**Job:** carry a small servo motor in a cutting head's arm, and let it move to tension its belt.

**Interfaces**, from the motor's axis and the bed's floor (z = 0):
- Motor above: 40 mm square, flange 5 mm thick, spigot 30 x 2.5 mm, four M4 x 10 screws on a 46 mm circle at 45 degrees, put in from the motor's side.
- Bed in the arm: 47 mm along the belt (x) by 66.4 mm, corner radius 6 mm. Its floor is open for |y| < 22.
- M4 threads in the floor at x = ±13, y = ±27.5, for screws with 9 mm washers.
- The motor's pulley, 37.8 mm across, turns 0.45 mm below the floor's level.

**Travel:** 1.5 mm each way along x.

**Load:** 0.32 N m from the motor, which is 19 N of belt pull, plus the belt's tension. Sealed, dry space.

**Quantity:** 200 a year.

With the pulley only 0.45 mm below the bed, nothing broad may hang under the plate, so it is flat on both sides. It is milled from 4.76 mm 6061-T6 plate and anodised. That thickness gives the motor's M4 screws almost seven threads and takes the whole 2.5 mm spigot in a 30 mm H7 bore.

It measures 44 x 66 mm. In the 47 mm bed that is the 1.5 mm of travel each way. Across the belt it has 0.2 mm of play at each side, so the bed keeps the motor square while it slides. It bridges the 44 mm opening and rests on 11 mm of floor at each edge.

Four slots, 4.5 mm wide and lengthened by 3 mm along x, take the clamping screws. They lie beyond the motor's sides, and their washers clear its body by 3 mm, so the belt can be tensioned with the motor in place.

CAD program (CadQuery, mm):

```python
"""A motor plate."""

import cadquery as cq

CLEAR = {3: 3.4, 4: 4.5, 5: 5.5, 6: 6.6}
LEAD_IN = 0.5
A_MOTOR = dict(bolts=(23, 4, 45), m=4, spigot=30)
A_PLATE = dict(size=(44, 66, 4.76), r=6, m=4, slots=[(i * 13, j * 27.5) for i in (-1, 1) for j in (-1, 1)])
TAKE_UP = 1.5

plate = A_PLATE
motor = A_MOTOR

width, length, t = plate["size"]
clear = CLEAR[plate["m"]]
radius, count, first = motor["bolts"]

result = (
    cq.Workplane("XY")
    .box(width, length, t, centered=(True, True, False))
    .edges("|Z")
    .fillet(plate["r"])
    .faces(">Z")
    .workplane(origin=(0, 0, t))
    .pushPoints(plate["slots"])
    .slot2D(2 * TAKE_UP + clear, clear)
    .cutThruAll()
    .faces(">Z")
    .workplane(origin=(0, 0, t))
    .cskHole(motor["spigot"], motor["spigot"] + 2 * LEAD_IN, 90)  # H7
    .faces(">Z")
    .workplane(origin=(0, 0, t))
    .polarArray(radius, first, 360, count)
    .hole(motor["m"])
)
```
